When the back of a garden swing is folded flat as a bed, two of these hold its rear edge on a fixed bar of the stand, 25 mm in diameter, and stop the bench from swinging. Measured from the bar's axis, the back's 32 mm side tube runs level 54 mm above and is straight up to 106 mm ahead of the bar, the back turns about a pivot 376 mm ahead and 54 mm above, and a latch that closes under the bar needs an M6 pivot 40 mm straight above it. The bench may hang 11 mm too far forward as the back comes down, and must still find the bar; each piece then carries up to 1.6 kN downward, outdoors, and 40,000 are needed a year.

The piece must reach back from the tube, drop over a bar and centre itself. A fork blanked from 4 mm strip does this, welded by its top edge to the tube's underside along 75 mm of straight tube.

The arm is most stressed where the straight tube ends. There it is 30 mm deep: 1,600 × 106 / 608 = 279 MPa. That calls for S355.

The mouth is 27 mm wide, measured level, which gives 0.9 mm of play a side, square to its walls. It leans 8 degrees, along the arc on which the hook travels round the back's pivot, so it drops on without wedging. Its walls run straight to 8 mm below the bar's axis, which holds the bar firmly, and then flare by 35 degrees a side.

If the bench hangs too far forward, the bar meets the rear prong. That prong therefore reaches 14 mm lower than the front one and guides the hook home. An ear above the mouth has a 6.4 mm hole for the latch bolt.

The model, in CadQuery:

```python
"""Bed hook."""

from math import cos, radians, sin
import cadquery as cq


def polar(length, angle):
    return cq.Vector(length * cos(radians(angle)), length * sin(radians(angle)))


SIDES = (-1, 1)
THICK_PLATE = 4
CLOTH = 0.5
LEG = (50, 1.8)
POST_Y = LEG[0] / 2
LEG_KNEE, LEG_SPREAD, LEG_ANGLE, KNEE_R, ANKLE_R = 1115, 548, 41, 400, 650
REAR_BAR = (25, 2.5)
END_PLATE_Z = 523
BAR_SETBACK = cq.Vector(150, -12)  # behind the legs, so that the loaded bench swings over the bar with room for a finger
LEG_SLANT = (LEG_SPREAD - (KNEE_R + ANKLE_R) * (1 - cos(radians(LEG_ANGLE)))) / sin(radians(LEG_ANGLE))
ANKLE_Z = LEG_KNEE - (KNEE_R + ANKLE_R) * sin(radians(LEG_ANGLE)) - LEG_SLANT * cos(radians(LEG_ANGLE))
ANKLE = cq.Vector(LEG_SPREAD - ANKLE_R, ANKLE_Z)  # centre of the lower bend
SHIN = ANKLE + polar(ANKLE_R, LEG_ANGLE)  # where that bend begins
BAR_SEAT = SHIN + polar((END_PLATE_Z - SHIN.y) / cos(radians(LEG_ANGLE)), 90 + LEG_ANGLE)
REAR_BAR_AT = BAR_SEAT + BAR_SETBACK + cq.Vector(POST_Y, 0)
SIDE_START = cq.Vector(-312, 511)
FRONT_CROSS = cq.Vector(SIDE_START.x, 545)
SLEEVE_D = 21
SEAT = (25, 2.5)
SEAT_TILT = 16
BACK = (32, 2)
BACK_TILT = 58
CLAMP_AT = 392
CLAMP_DROP = (SEAT[0] + SLEEVE_D) / 2 + CLOTH
FORK_PLAY, FORK_WALL, FORK_LEAD, FORK_R = 1, 8, 35, 4  # the mouth's walls run straight past the bar's axis, then flare
BED_HOOK = [(-185, 38), (-185, 24), (-48, -4), (-38, -24), (-5, -24), (20, -38), (52, -38), (28, 16), (7, 52), (-12, 52), (-22, 38)]  # about the rear bar
LATCH_R = 40
HINGE_UP = 50
HINGE_HOLE = 6.4
BACK_DROP = HINGE_UP + (BACK[0] - SEAT[0]) / 2
HINGE = FRONT_CROSS + polar(CLAMP_AT, -SEAT_TILT) + polar(CLAMP_DROP + HINGE_UP, 90 - SEAT_TILT)
BACK_START = HINGE + polar(BACK_DROP, BACK_TILT - 90)
PIVOT_AT = (FRONT_CROSS.y + CLAMP_DROP + HINGE_UP - BACK_DROP - BACK_START.y) / sin(radians(BACK_TILT))
PIVOT = BACK_START + polar(PIVOT_AT, BACK_TILT)
d = REAR_BAR[0]
pivot = PIVOT - REAR_BAR_AT

half, flare, lean = d / 2 + FORK_PLAY, polar(4 * d, FORK_LEAD - 90), -pivot.y / pivot.x
side = [(half + flare.x, flare.y - FORK_WALL), (half, -FORK_WALL), (half, d / 2)]
mouth = (
    cq.Workplane("XY")
    .polyline([(s * x + lean * y, y) for s in SIDES for x, y in side[::s]])
    .close()
    .extrude(THICK_PLATE, both=True)
    .edges("|Z")
    .edges(">Y")
    .fillet(d / 2)
)

stamping = (
    cq.Workplane("XY")
    .polyline(BED_HOOK)
    .close()
    .extrude(THICK_PLATE / 2, both=True)
    .cut(mouth)
)
stamping = (
    stamping.edges("|Z")
    .filter(lambda e: abs(e.Center().x) > d or not -FORK_WALL / 2 < e.Center().y < d)
    .fillet(FORK_R)
)

result = (
    stamping.faces(">Z")
    .workplane(origin=(0, 0, 0))
    .pushPoints([(0, LATCH_R)])
    .hole(HINGE_HOLE)
)
```
